- Job: ties the sloping tops of two upright side plates together and holds the stop that ends a lifting arm's downward travel.
- Datum: front upper corner of the side plates; distances run up their 27° slope.
- Side plates: 110 mm apart. Each has three countersunk 9 mm holes at 30, 126 and 222 mm, 10 mm below the slope.
- Stop: an M20 bolt on the centre line at 174 mm, square to the slope, adjustable from below and locked by a nut.
- Hood: 2 mm sheet that lies on the slope, with 6.6 mm holes at 170 and 255 mm, 24 mm either side of centre.
- Load: the stop pushes up with 18 kN when the loaded arm rests on it without air.
- Room: 40 mm deep below the slope.
- 60 a year.

One solid bar can do all three jobs: spacer, stop holder and hood support. I saw it from S235 flat bar, 20 mm thick and 252 mm long, and mill both sides to 110 mm, because that width sets the gap between the plates.

The stop's M20 thread goes right through, and the bolt fills 18 mm of it, so its end stays below the hood. As a beam across the plates, the bar sees 18 × 110 / 4 = 495 N·m. Counting a strip 120 mm long less the 20 mm hole, that is 495,000 / 6,670 = 74 MPa.

Three M8 threads in each side, 16 mm deep, meet the plates' holes. The stop lies midway between the second and third pair. These four screws take most of the push. The bar is stiff, so with six equal screws the pairs carry 1.5, 6 and 10.5 kN, counted from the front. That is up to 5.3 kN for each screw of the third pair.

Four M6 threads in the top, 12 mm deep, take the hood. They are blind, so their screws can't come through underneath.

The model, in CadQuery:

```python
"""Roof bar, drawn with the slope level. The origin is the side plates' front upper corner, midway between the plates; distances up the slope run toward -x."""

import math
import cadquery as cq

PIVOT_X, PIVOT_Z = 85, 2498  # upper pivot of the links, from the slew axis and the floor
DROOP = 21
PITCH = {4: 0.7, 5: 0.8, 6: 1, 8: 1.25, 10: 1.5, 12: 1.75, 16: 2, 20: 2.5}
HEAD_INSIDE = 110
HEAD_FRONT = 135
HEAD_BROW = 2585
ROOF_SLOPE = 27
ROOF_T, ROOF_START, ROOF_END = 20, 16, 268  # along the slope, from the brow
ROOF_SCREWS = (30, 126, 222)  # the third, under the cover
COVER_SCREWS, COVER_SCREW_Y = (170, 255), 24
STOP_AT = 170


def sin(degrees):
    return math.sin(math.radians(degrees))


def cos(degrees):
    return math.cos(math.radians(degrees))


def tan(degrees):
    return math.tan(math.radians(degrees))


def on_tail(back, rise=0):
    """x and z of a point on the upper link's tail, with the arm raised by rise."""
    return PIVOT_X - back * cos(DROOP - rise), PIVOT_Z + back * sin(DROOP - rise)


LOW_STOP_ALONG = (HEAD_FRONT - on_tail(STOP_AT)[0]) * cos(ROOF_SLOPE) + (on_tail(STOP_AT)[1] - HEAD_BROW) * sin(ROOF_SLOPE)


def tapped(d, depth):
    """A blind threaded hole, down from the origin. A blind thread is drilled three pitches deeper."""
    core, deep = core_of(d) / 2, depth + 3 * PITCH[d]
    return (
        cq.Workplane("XZ")
        .polyline([
            (0, 0),
            (d / 2, 0),
            (d / 2, -depth),
            (core, -depth),
            (core, -deep),
            (0, -deep - core / tan(59)),
        ])
        .close()
        .revolve(360, (0, 0, 0), (0, 1, 0))
        .val()
    )


def core_of(d):
    return round(d - PITCH[d] + 0.001, 1)


roof_hole = tapped(8, 16)
cover_hole = tapped(6, 12)

bar = (
    cq.Workplane("XY")
    .box(ROOF_END - ROOF_START, HEAD_INSIDE, ROOF_T, centered=(False, True, False))
    .translate((-ROOF_END, 0, -ROOF_T))
)

for side in (-1, 1):
    edge = cq.Plane((0, side * HEAD_INSIDE / 2, -ROOF_T / 2), (1, 0, 0), (0, side, 0))
    bar = (
        bar.copyWorkplane(cq.Workplane(edge))
        .pushPoints([(-along, 0) for along in ROOF_SCREWS])
        .cutEach(lambda loc: roof_hole.moved(loc), True)
    )

bar = (
    bar.copyWorkplane(cq.Workplane("XY"))
    .pushPoints([(-along, side * COVER_SCREW_Y) for side in (-1, 1) for along in COVER_SCREWS])
    .cutEach(lambda loc: cover_hole.moved(loc), True)
    .copyWorkplane(cq.Workplane("XY"))
    .pushPoints([(-LOW_STOP_ALONG, 0)])
    .hole(20)
)

result = bar
```
